- Job: the lower wall of a feed chute. Reams of 2.5 kg slide down it and must arrive upright, just behind a fixed cutting edge.
- Datum: the middle of the sheet at its lower end; y rearward, z up.
- Lower end: welded to a flange at (0, 0). The cutting edge is at y = -1, and nothing may come to rest on the bar in front of it.
- Upper end: meets a throat flange at (-576, 664). From there the chute descends at 45 degrees.
- Side walls: flat, 325 apart, welded on.
- A jam has to be cleared by hand through this wall. The closing plate has a filler of 259 x 199, 199 along the slope, and holes for four M5 studs at 284 x 140. Its middle is 571 down the slope.
- Dry paper, some staples.
- 150 a year.

A ream gains at most 2.5 x 9.81 x 0.52 = 13 J on the slope, so 2 mm DC01 welded along both sides is enough. The sheet is laser-cut 325 mm wide and folded twice.

The slope runs 737 mm at 45 degrees, then steepens to about 62 degrees, and ends in an upright skirt 40 mm high. Splitting the turn into folds of 17 and 28 degrees spares the stack a single sharp knee. The skirt's inner face stands 2 mm behind the cutting edge, so paper drops past the bar and can't lie on it.

The clearing opening is 260 x 200 mm with 8 mm corners, 0.5 mm larger than the filler all round, so the slope stays smooth when it is shut. Four 5 mm holes beside it take pressed-in studs. They are drilled, since a pressed stud needs a truer hole than the laser leaves.

CAD program (build123d, mm):

```python
"""Chute floor, drawn where it stands in the machine: the brief's datum is at y = 859, z = 654.5."""

import math
from build123d import *

SKIN = 4
DECK_AT, CHUTE_SLOPE = (355, 1403), 45  # middle of the throat
THROAT_R = 8
MILL_Y, BED_Z, CHAMBER_H, PLATE_T = 915, 465, 150, 19.5
CEILING_Z = BED_Z + CHAMBER_H
TOP_Z = CEILING_Z + PLATE_T
INLET_PLATE = (372, 372, 10)
THROAT = (325, 220)
CHUTE_T = 2
CHUTE_TUCK, CHUTE_SKIRT = 55, 40  # the lower wall steps in by so much, and ends upright just behind the cutting edge
HATCH = (260, 200)
HATCH_STUDS = (284, 140)
HATCH_DOWN = 580
GASKET_GAP = 7
CHUTE_Z = TOP_Z + INLET_PLATE[2] + GASKET_GAP
FLANGE_T = 3
THROAT_T = 5
M5 = 5
FORE = (0, -1, 0)
CUT = Mode.SUBTRACT


def tan(degrees):
    return math.tan(math.radians(degrees))


def at(origin, z_dir=(0, 0, 1), x_dir=None):
    """A place with its z along z_dir."""
    return Plane(origin, x_dir or ((0, 1, 0) if abs(z_dir[0]) == 1 else (1, 0, 0)), z_dir).location


def strip(middle, t, bend=1):
    """Section of a sheet t thick, folded along the points of its middle line with an inside radius of bend times t."""
    points = [Vector(p) for p in middle]
    ways = [(b - a).normalized() for a, b in zip(points, points[1:])]
    turns = list(zip(ways[:1] + ways, ways + ways[-1:]))
    lefts = [Vector(-(a + b).Y, (a + b).X) * (t / 2 / (1 + a.dot(b))) for a, b in turns]
    with BuildSketch() as section:
        Polygon(*[p - n for p, n in zip(points, lefts)], *[p + n for p, n in zip(points, lefts)][::-1], align=None)
        for p, n, (a, b) in list(zip(points, lefts, turns))[1:-1]:
            inward = n if a.cross(b).Z > 0 else -n
            fillet(section.vertices().sort_by_distance(p + inward)[0], bend * t)
            fillet(section.vertices().sort_by_distance(p - inward)[0], (bend + 1) * t)
    return section.sketch


def folded(middle, t, width):
    """A folded strip: its middle line lies in y and z, its width along x."""
    with BuildPart() as piece:
        extrude(Plane.YZ * strip(middle, t), amount=width / 2, both=True)
    return piece.part


def side_view(place):
    return place.position.Y, place.position.Z


DECK = Pos(0, *DECK_AT) * Rot(CHUTE_SLOPE, 0, 0)  # z out of the throat, y up the deck
CHUTE_HATCH = DECK * at((0, -THROAT[1] / 2 - CHUTE_T, -HATCH_DOWN), FORE)


def chute_line(offset, short=0):
    """A line of the chute in the side view, offset from its middle toward the rear, and so much short of both flanges."""
    y, z = side_view(DECK * Pos(0, offset, -SKIN - THROAT_T - short))
    knee, foot = MILL_Y + offset, CHUTE_Z + FLANGE_T
    drop = [(knee, foot + short)] if offset > 0 else [(knee + CHUTE_TUCK, foot + CHUTE_SKIRT), (knee + CHUTE_TUCK, foot + short)]
    return [(y, z), (knee, z - (knee - y) / tan(CHUTE_SLOPE)), *drop]


with BuildPart() as floor:
    add(folded(chute_line(-(THROAT[1] + CHUTE_T) / 2), CHUTE_T, THROAT[0]))
    with BuildSketch(Plane(CHUTE_HATCH)):
        RectangleRounded(*HATCH, THROAT_R)
        with GridLocations(*HATCH_STUDS, 2, 2):
            Circle(M5 / 2)
    extrude(amount=-CHUTE_T, mode=CUT)

result = floor.part
```
